- Job: holds one bearing of a gimbal axis above a beam, on a flying camera dolly.
- Datum: the axis, and the pin's collar where it touches the bearing's inner ring.
- Bearing: 6804, 20 x 32 x 7 mm. The collar pushes it away from the pin's flange.
- Beam: a flat seat 45 mm below the axis, 12.4 mm long and centred 6 mm past the collar. Two M5 screws come up through it, 14 mm apart across the axis, with a 4 mm dowel between them standing 5 mm proud.
- Room along the axis: pin flange at -1 mm, 55 mm coupling from +13 mm.
- End stops: 10 mm steel sleeves reach to +3 mm, and their screws' heads, also 10 mm across, to +9 mm. They meet the post 23 mm below the axis and 12 mm from its centre plane.
- Loads: 1 kN pulling it off the beam; 1.7 kN sideways from a stop.
- Outdoors, in rain. 40 a year.

The post is a 12 mm plate of 6061-T6, milled and black anodised. That thickness leaves 1 mm to the flange and 1 mm to the coupling.

The head is 44 mm across, which keeps 6 mm of metal round the bearing. The seat is 7 mm deep with 0.02 mm of interference, and a 28 mm bore behind it leaves a 5 mm lip to take the collar's thrust. The seat is bored in the set-up that cuts the foot, so the axis height holds between posts.

The leg is 24 mm wide because its flanks are the stop faces. The bearing, 23 mm above the stop, pushes back as hard, so the foot takes 1.7 kN x 23 mm = 39 N m, which gives about 40 MPa beside the screw holes. The lift is 500 N per screw, but a stop pulls harder: it tips the foot about its edge, and the far screw takes 39 N m / 19 mm = 2.1 kN. The M5 threads run 16 mm deep and hold that. The dowel takes position but not squareness: between the ends of its 12.4 mm seat the post can still turn by about 1°. When a post returns, its screws are tightened with the pin in the bearing, which squares it.

The round stops meet the leg's flat flank on a line, so a hit at full load will dent it.

The model, in build123d:

```python
"""Bearing post."""

import math
from build123d import *

PITCH = {3: 0.5, 4: 0.7, 5: 0.8, 6: 1, 10: 1.5}
LEAD_IN, TIGHT = 0.5, 0.02  # chamfer at a seat's mouth; interference of the pressed bearing
DOWEL_D = 4
BEAM_TOP = -44
POST_W = 24
POST_T = 12
POST_R = 22
POST_SEAT = 1
POST_SCREWS = 14
POST_DOWEL = 5
GIMBAL_BEARING = (20, 23.8, 32, 7)  # 6804: bore, inner ring, outside, width
Y = Vector(0, 1, 0)
Z = Vector(0, 0, 1)
ON = (Align.CENTER, Align.CENTER, Align.MIN)
SIDES = (-1, 1)


def circle_of(count, diameter, z=0, start=45):
    turns = [math.radians(start + 360 * k / count) for k in range(count)]
    return [(diameter / 2 * math.cos(t), diameter / 2 * math.sin(t), z) for t in turns]


def facing(point, way):
    return Plane(origin=point, z_dir=way).location


def pegs(points, d, length, way=Z, mode=Mode.ADD):
    with Locations(*[facing(p, way) for p in points]):
        Cylinder(d / 2, length, align=ON, mode=mode)


def holes(points, d, depth, way=-Z):
    pegs(points, d, depth, way, Mode.SUBTRACT)


def tapped(points, size, depth, way=-Z):
    """Blind threads, drilled three pitches deeper."""
    holes(points, size, depth, way)
    holes(points, size - PITCH[size], depth + 3 * PITCH[size], way)


def sunk(points, mouth, d, way=-Z):
    """A 90 degree countersink or lead-in."""
    with Locations(*[facing(p, way) for p in points]):
        Cone(mouth / 2, d / 2, (mouth - d) / 2, align=ON, mode=Mode.SUBTRACT)


def seats(points, d, depth, way=-Z):
    holes(points, d, depth, way)
    sunk(points, d + 2 * LEAD_IN, d, way)


def inside_corners(sketch):
    """The corners of an outline in which a cutter leaves its radius."""
    face = sketch.face()
    return [v for v in face.vertices() if sum(face.is_inside(Vector(v) + Vector(p)) for p in circle_of(24, 0.4, start=7)) > 13]


POST_FOOT = BEAM_TOP - POST_SEAT


def head_on_leg(radius, wide, thick, square=False):
    """The leg stands in a seat of its beam; the axis is Z."""
    with BuildPart() as plate:
        with BuildSketch() as face:
            if square:
                flank = [(wide / 2, -radius - 7), (radius, -radius), (radius, radius - 3), (radius - 3, radius)]
                Polygon(*flank, *[(-x, y) for x, y in flank[::-1]], align=None)
            else:
                Circle(radius)
            Rectangle(wide, -POST_FOOT, align=(Align.CENTER, Align.MAX))
            fillet(inside_corners(face), 7)
        extrude(amount=thick)
    return plate.part


def post(radius):
    with BuildPart() as plate:
        add(head_on_leg(radius, POST_W, POST_T))
        tapped([(side * POST_SCREWS / 2, POST_FOOT, POST_T / 2) for side in SIDES], 5, 16, Y)
        seats([(0, POST_FOOT, POST_T / 2)], DOWEL_D + 0.02, POST_DOWEL + 2, Y)
        holes([(0, POST_FOOT, POST_T / 2)], DOWEL_D - 0.2, POST_DOWEL + 3.5, Y)
    return plate.part


with BuildPart() as plate:
    add(post(POST_R))
    seats([(0, 0, 0)], GIMBAL_BEARING[2] - TIGHT, GIMBAL_BEARING[3], Z)
    holes([(0, 0, 0)], GIMBAL_BEARING[2] - 4, POST_T, Z)

result = plate.part
```
